Design the upper surface of a drone's left wing. Datum: x outward from the aircraft's centre line, y = 0 at the trailing edge, positive aft.

1. It runs from the root joint at x = 105 to the wing tip at x = 1,125. The chord falls in a straight line from 271 to 187 mm. The last 56 mm before the trailing edge are flat, with a slope of 0.18.
2. The aileron hinges at y = -40 and occupies x = 595 to 1,123.
3. Two screw heads of 10 mm diameter come up through it at x = 392, y = -191.8 and -57.3.
4. A latch plate 1.9 mm thick passes the root edge at y = -158 and needs room to x = 113.
5. It is glued to ribs, spar and stringers; the widest free panel is 48 mm.
6. Air suction reaches 2 kPa.
7. 120 a year, from a shop that can't laminate.

With support every 48 mm the skin can be thin: 2 kPa on a 1.0 mm panel gives 0.5 x 0.002 x 48² / 1² = 2.3 MPa. I form it from ABS sheet over a mould. Only the upper half of the section belongs to this piece, so it opens downward and lifts straight off.

The surface is ruled between root and tip, so spar and stringers can have straight edges. The openings are routed afterwards. The aileron's notch starts at x = 593.5, 1.5 mm inboard of the surface, and 0.4 mm ahead of the hinge line; its inside corner has the 1.6 mm radius of the cutter. The screw heads get 10.8 mm holes. The latch plate gets a 3.6 mm slot, open at the root edge and ending at x = 114.

The model, in CadQuery:

```python
"""Left upper skin."""

import cadquery as cq

SEAM = 0.09  # from a formed half's rim to its parting plane
INCIDENCE = 2
TRAILING_Y, TRAILING_Z = 629, 220
ROOT_X, TIP_X = 105, 1125
ROOT_CHORD, TIP_CHORD = 271, 187
SKIN, SKIN_NOSE = 1.0, 1.2
UPPER = (0.045, 0.112, 0.100, 56, 0.18)
BOOM_X = 392
AILERON_X, AILERON_CHORD = (595, 1123), 40
HINGE_GAP = 0.4
END_GAP = 1.5
ROUTER_R = 1.6  # inside corners of routed windows
JOINT_GAP = 0.3
HARDPOINT_Z = 221
HARDPOINT_HIGH = (24, 9.5)
KNOB_Y = (438, 572)
KNOB = (10, 12)
EAR_Y = -158


def surface(foil, chord, wall=0.0, nose_wall=None):
    """One surface of an aerofoil as (y, height), trailing edge at y = 0: the six poles of its curve, and the end of its flat aft part."""
    nose, shoulder, crest, flat, slope = foil
    edge, front = SEAM + SKIN - wall, nose_wall or wall
    reach = flat + 0.3 * (0.75 * chord - flat)
    points = [(-chord, 0), (-0.998 * chord, nose * chord), (-0.9 * chord, shoulder * chord), (-0.5 * chord - 0.35 * flat, crest * chord),
              (-reach, slope * reach), (-flat, slope * flat), (0, 0)]
    shifts = [(front, SEAM), (front, SEAM - 1.2 * front), (0.3 * wall, -0.95 * wall), (0, -wall), (0, edge), (0, edge), (0, edge)]
    lowest = (SEAM, SEAM + 0.2, SEAM + 0.2, SEAM + 0.2, -wall, -wall, -wall)
    return [(y + dy, max(z + dz, low)) for (y, z), (dy, dz), low in zip(points, shifts, lowest)]


def wing_chord(x):
    return ROOT_CHORD + (TIP_CHORD - ROOT_CHORD) * (x - ROOT_X) / (TIP_X - ROOT_X)


def skin_wire(x):
    """The section of one skin."""
    outer = surface(UPPER, wing_chord(x))
    inner = surface(UPPER, wing_chord(x), SKIN, SKIN_NOSE)
    return (
        cq.Workplane("YZ", origin=(x, 0, 0))
        .bezier(outer[:6])
        .lineTo(*outer[6])
        .lineTo(*inner[6])
        .lineTo(*inner[5])
        .bezier(inner[5::-1])
        .close()
        .val()
    )


WING = cq.Location((0, TRAILING_Y, TRAILING_Z), (1, 0, 0), -INCIDENCE)
AILERON_SPAN = AILERON_X[1] - AILERON_X[0]


def under(y, z):
    return BOOM_X, (WING.inverse * cq.Location((0, y, z))).toTuple()[0][1]


# What is routed out of a left wing skin, seen from above.
aileron = (
    cq.Workplane("XY")
    .box(AILERON_SPAN + 20, AILERON_CHORD + 15, 80, centered=(False, False, True))
    .edges("|Z")
    .fillet(ROUTER_R)
    .translate((AILERON_X[0] - END_GAP, -AILERON_CHORD - HINGE_GAP, 0))
)
knobs = (
    cq.Workplane("XY")
    .pushPoints([under(y, HARDPOINT_Z + high) for y, high in zip(KNOB_Y, HARDPOINT_HIGH)])
    .circle(KNOB[0] / 2 + 0.4)
    .extrude(40, both=True)
)
ear = cq.Workplane("XY").center(ROOT_X, EAR_Y).slot2D(18, 3.6).extrude(40, both=True)

skin = cq.Solid.makeLoft([skin_wire(x) for x in (ROOT_X + JOINT_GAP, TIP_X)], True)

result = cq.Workplane(obj=skin).cut(aileron).cut(knobs).cut(ear)
```
